- Hangs a gripper's servo on the wrist of a small robot arm.
- Datum: centre of the roll horn's face; z points to the fingertips.
- A 2 mm spacer lies on the horn. Four M2 threads on a 16 mm circle, on the x and y axes; the centre screw stays reachable.
- Gripper servo: back face at y −18, axis at x −12, z 23. M2 holes at x −5.5, 2.5, 10.5, 18.5 in rows at z 9.5 and 36.5, and two at x 24, z 15 and 31.
- Standing out from that back: a 10 mm boss on the axis, two pads 6 mm square at x 17, z 16.5 and 29.5, all 3 mm high. Cables plug in over 4.9 × 19.9 mm at x 3.3, z 23.
- Roll torque up to 1.5 N m.
- 1,000 a year, dry rooms.

Horn and servo back stand at right angles, so a single bend joins them: an angle of 1.5 mm 5052-H32 aluminium, laser-cut, folded and black anodised.

When the roll servo stalls, its torque twists the sheet at the bend. I make the bend 24 mm wide, which gives 1,500 / (0.32 × 24 × 1.5²) = 87 N/mm² of shear, under the yield of about 110. That width also leaves 1.4 mm of metal outside the outermost horn hole.

The web has an 8 mm centre hole for the horn's screw. The plate lies flat on the servo's back, so everything that stands out there gets an opening. The boss has a 12 mm cut that runs out at the edge, the pads have 6.8 mm square windows, and the plugs a 7 × 21 mm window.

Nine of the servo's ten holes are cut, at 2.2 mm; the one at x 24, z 31 is left out. Laser holes cost little, and the builder can choose which to use.

The model, in FreeCAD:

```python
"""Gripper bracket. An angle: its web hangs on the roll horn, its plate carries the gripper servo by the back."""

from math import cos, radians, sin
import FreeCAD as App
import Part
from FreeCAD import Vector

SHEET = 1.5
LINK_SHEET = 2  # the horn spacer
BEND_R = 1.5
BEND_OUT = BEND_R + SHEET
M2_CLOSE = 2.2
FACE = 16
ROW_Y = 13.5
ROW_X = [6.5 + 8 * k for k in range(4)]
TAIL_X, TAIL_Y = 36, 8
HORN_CIRCLE = 16
BOSS_D = 10
PAD_X, PAD_Y = (26, 32), (3.5, 9.5)
SOCKET_X = 15.3
CENTRE_HOLE = 8
SOCKET_WINDOW = (7, 21)
MODULE = 2
TEETH = 12
PITCH_R = MODULE * TEETH / 2
HAND_DROP, HAND_SHIFT = 23, 2  # gripper servo's axis from the roll horn's face, along z, and its middle from the roll axis, toward -y
HAND_WEB, HAND_WEB_END, HAND_PLATE_END, HAND_PLATE_HALF = (-10.5, 13.5), 12, 26.5, 15.8


def both(half):
    return (-half, half)


def polar(r, angle):
    return (r * cos(radians(angle)), r * sin(radians(angle)))


def corners(solid, *points):
    """The edges of a solid whose middles lie nearest to these points."""
    return [min(solid.Edges, key=lambda e: e.CenterOfMass.distanceToPoint(p)) for p in points]


def horn_holes(start=0):
    return [polar(HORN_CIRCLE / 2, start + 90 * k) for k in range(4)]


def horn_pattern(start=0, hole=M2_CLOSE):
    """Four M2 holes on the horn's 16 mm circle, round a hole for its centre screw."""
    pattern = [Part.makeCylinder(CENTRE_HOLE / 2, SHEET, Vector(0, 0, LINK_SHEET))]
    for x, y in horn_holes(start):
        pattern.append(Part.makeCylinder(hole / 2, SHEET, Vector(x, y, LINK_SHEET)))
    return pattern


inside = -HAND_SHIFT - FACE
bend = (inside + BEND_R, LINK_SHEET + BEND_OUT)
near, far = HAND_WEB
top, bottom, left = HAND_DROP - HAND_PLATE_HALF, HAND_DROP + HAND_PLATE_HALF, -PITCH_R - 0.5


def plate_hole(x, y, r):
    """A round hole through the plate, placed from the servo's axis."""
    return Part.makeCylinder(r, SHEET, Vector(x - PITCH_R, inside, y + HAND_DROP), Vector(0, -1, 0))


def plate_window(x, y, width, height, r):
    """A rounded window through the plate, placed from the servo's axis."""
    corner = Vector(x - PITCH_R - width / 2, inside - SHEET, y + HAND_DROP - height / 2)
    box = Part.makeBox(width, SHEET, height, corner)
    return box.makeFillet(r, [e for e in box.Edges if abs(e.tangentAt(e.FirstParameter).y) > 0.9])


# web
web = Part.makeBox(far - near, HAND_WEB_END - bend[0], SHEET, Vector(near, bend[0], LINK_SHEET))
web = web.makeFillet(4, corners(web, *[Vector(x, HAND_WEB_END, LINK_SHEET + SHEET / 2) for x in HAND_WEB]))
web = web.cut(horn_pattern())

# bend
axis = Vector(near, *bend)
curve = Part.makeCylinder(BEND_OUT, far - near, axis, Vector(1, 0, 0))
curve = curve.cut(Part.makeCylinder(BEND_R, far - near, axis, Vector(1, 0, 0)))
curve = curve.common(Part.makeBox(far - near, BEND_OUT, BEND_OUT, axis - Vector(0, BEND_OUT, BEND_OUT)))

# plate
rounded = [(HAND_PLATE_END, top), (HAND_PLATE_END, bottom), (left, bottom)]
outline = [(near, bend[1]), (far, bend[1]), (far, top), *rounded, (left, HAND_DROP), (near, HAND_DROP)]
points = [Vector(x, inside, z) for x, z in outline]
plate = Part.Face(Part.makePolygon(points + points[:1])).extrude(Vector(0, -SHEET, 0))
middle = inside - SHEET / 2
plate = plate.makeFillet(4, corners(plate, *[Vector(x, middle, z) for x, z in rounded]))
plate = plate.makeFillet(1.5, corners(plate, Vector(far, middle, top)))

openings = [plate_hole(0, 0, BOSS_D / 2 + 1)]  # the servo's axis
openings.append(plate_window(SOCKET_X, 0, *SOCKET_WINDOW, 0.8))
for y in both(sum(PAD_Y) / 2):
    openings.append(plate_window(sum(PAD_X) / 2, y, PAD_X[1] - PAD_X[0] + 0.8, PAD_Y[1] - PAD_Y[0] + 0.8, 0.5))
for x, y in [(x, y) for x in ROW_X for y in both(ROW_Y)] + [(TAIL_X, -TAIL_Y)]:
    openings.append(plate_hole(x, y, M2_CLOSE / 2))
plate = plate.cut(openings)

result = web.multiFuse([curve, plate]).removeSplitter()
Part.show(result)
```
